Four of these hold a steering servo's mounting plate 64 mm above the drive plate of a driverless truck, so 480 a year. The servo's pinion meshes with a large gear between the two plates, and the gears' centres must stay within 0.1 mm, also after the servo has been off for service. Each pillar's place has a round seat in both plates, 14 mm in diameter and 4.5 deep. One M8 screw passes down through the upper plate and the pillar into a thread in the lower plate. At peak steering torque a pillar takes up to 1.5 kN sideways at its upper end. The slewing ring's rim passes 19 mm from the pillar's axis. The bay is dry but dusty.

An M8 screw in its clearance hole can shift by half a millimetre, far more than the gears allow. So the pillar itself locates the plates: a spigot at each end, 13.97 mm in diameter and 4 long, enters the 14 mm seats. The seats are half a millimetre deeper, so the pillar always bears on its shoulders, and these set the 64 mm.

The body is 18 mm bright bar in S235 with a 9 mm bore for the screw. It stays 10 mm clear of the ring. Held at both ends, it bends with 1.5 kN x 32 mm = 48 N m, about 90 MPa on its 537 mm³ section.

Each end is faced, turned to its spigot and drilled to the middle, so the long bore needs no deep drill. Both ends are alike, and it can't go in upside down. Zinc plating keeps rust off, with the spigots masked.

The model, in FreeCAD:

```python
"""Steering pillar. A spigot at each end locates the steering plate on the drive plate."""

import FreeCAD as App
import Part
from FreeCAD import Vector

PILLAR_D = 18
STEER_PILLAR_H = 64
PILLAR_SPIGOT, PILLAR_SPIGOT_L, PILOT_PLAY = 14, 4, 0.03


def turn(*corners):
    """Revolves the half section (radius, height) about the plane's upright axis."""
    points = [Vector(radius, 0, height) for radius, height in corners]
    section = Part.Face(Part.makePolygon(points + points[:1]))
    return section.revolve(Vector(0, 0, 0), Vector(0, 0, 1), 360)


CLEAR = {3: 3.4, 4: 4.5, 5: 5.5, 6: 6.6, 8: 9, 10: 11, 12: 13.5, 16: 17.5}  # ISO 273, medium

bore, spigot, r, h, end = CLEAR[8] / 2, (PILLAR_SPIGOT - PILOT_PLAY) / 2, PILLAR_D / 2, STEER_PILLAR_H, PILLAR_SPIGOT_L
pillar = turn((bore, -end), (spigot - 0.5, -end), (spigot, 0.5 - end), (spigot, 0), (r, 0), (r, h), (spigot, h), (spigot, h + end - 0.5), (spigot - 0.5, h + end), (bore, h + end))

result = pillar
Part.show(result)
```
